Close the battery bay under a small sumo robot. Datum: the robot's sloping underside; x from the middle, y rearward, depth upward, in mm.

The plastic body has a channel 36 wide and 2.5 deep, from y -21.3 to the tail at y 43. M2.5 threads open in its floor at (±13, -16.8) and (±10, 38.7). The bay is 28 wide, from y -13 to 35. In it lies a 22 g pouch battery, 1 mm above the channel floor, on a foam pad that you may assume is stuck to your part. At (0, 38.7) a 3 mm lamp and a 3 mm light sensor, 5.5 apart across the robot, must face the ground.

The underside sometimes slides over the ring's rim with the robot's full 4.9 N on it, so nothing may stand proud. The battery is changed now and then with a screwdriver. One a year.

A flat plate does this job, so I mill it from 2.5 mm ABS sheet, the depth of the channel, and it lies flush. It mustn't be laser-cut: ABS melts and gives off hydrogen cyanide. It is 35.6 mm wide, which leaves 0.2 mm a side, and its corners have a 1 mm radius.

Four M2.5 screws go in countersinks, so no head can catch on the rim. The head is 1.55 mm deep, which leaves 0.95 mm of plate above it. The front pair stands wider than the rear pair, so the hatch can't be fitted the wrong way round, with its window away from the sensors. That window is a slot 4.4 mm wide and 9.9 mm long.

With the robot's weight on the rim, the plate spans the 28 mm bay: 4.9 x 28 / 4 = 34 N mm. Even if only 20 mm of its length carries that, the stress is 34 / 21 mm³ = 1.6 MPa, so it needs no ribs.

The model, in FreeCAD:

```python
"""Battery hatch."""

import FreeCAD as App
import Part
from FreeCAD import Vector

SIDES = (-1, 1)
CLEAR = {2: 2.2, 2.5: 2.7, 3: 3.4}
SINK = {2: 4.48, 2.5: 5.6, 3: 6.72}  # heads to ISO 10642
COMB_BACK = -21.5
REAR = 43
TAIL_X = 18  # half the width between the wheels
REBATE_Y = COMB_BACK + 0.2
HATCH_T = 2.5
HATCH_PLAY = 0.2
HATCH_R = 1
HATCH_SCREWS = [(s * x, y) for x, y in ((13, -16.8), (10, 38.7)) for s in SIDES]  # unequal pairs, so that the hatch fits one way only
EYES = [(-41.7, -27), (41.7, -27), (0, 38.7)]  # the robot's three pairs of lamp and sensor; only the last looks through the hatch
EYE_APART = 5.5
EYE_WINDOW = 4.4


def bore(part, start, way, d, depth):
    """Cuts a flat-bottomed hole in the part that is being built."""
    return part.cut(Part.makeCylinder(d / 2, depth, start, way))


def countersunk(part, start, way, m, depth, sunk=0):
    """Cuts a clearance hole and its countersink; the head's face lies sunk below start."""
    mouth = SINK[m] / 2 + sunk
    part = bore(part, start, way, CLEAR[m], depth)
    return part.cut(Part.makeCone(mouth, m / 2, mouth - m / 2, start, way))


def slot(x, y, apart, width):
    """A face with round ends, its length along x."""
    a, r = apart / 2, width / 2
    return Part.Face(Part.Wire([
        Part.LineSegment(Vector(x - a, y - r, 0), Vector(x + a, y - r, 0)).toShape(),
        Part.Arc(Vector(x + a, y - r, 0), Vector(x + a + r, y, 0), Vector(x + a, y + r, 0)).toShape(),
        Part.LineSegment(Vector(x + a, y + r, 0), Vector(x - a, y + r, 0)).toShape(),
        Part.Arc(Vector(x - a, y + r, 0), Vector(x - a - r, y, 0), Vector(x - a, y - r, 0)).toShape(),
    ]))


half_width = TAIL_X - HATCH_PLAY
front = REBATE_Y + HATCH_PLAY
hatch = Part.makeBox(2 * half_width, REAR - front, HATCH_T, Vector(-half_width, front, 0))
hatch = hatch.makeFillet(HATCH_R, [e for e in hatch.Edges if e.BoundBox.ZLength > HATCH_T / 2])
hatch = hatch.cut(slot(*EYES[-1], EYE_APART, EYE_WINDOW).extrude(Vector(0, 0, HATCH_T)))
for x, y in HATCH_SCREWS:
    hatch = countersunk(hatch, Vector(x, y, 0), Vector(0, 0, 1), 2.5, HATCH_T)

result = hatch
Part.show(result)
```
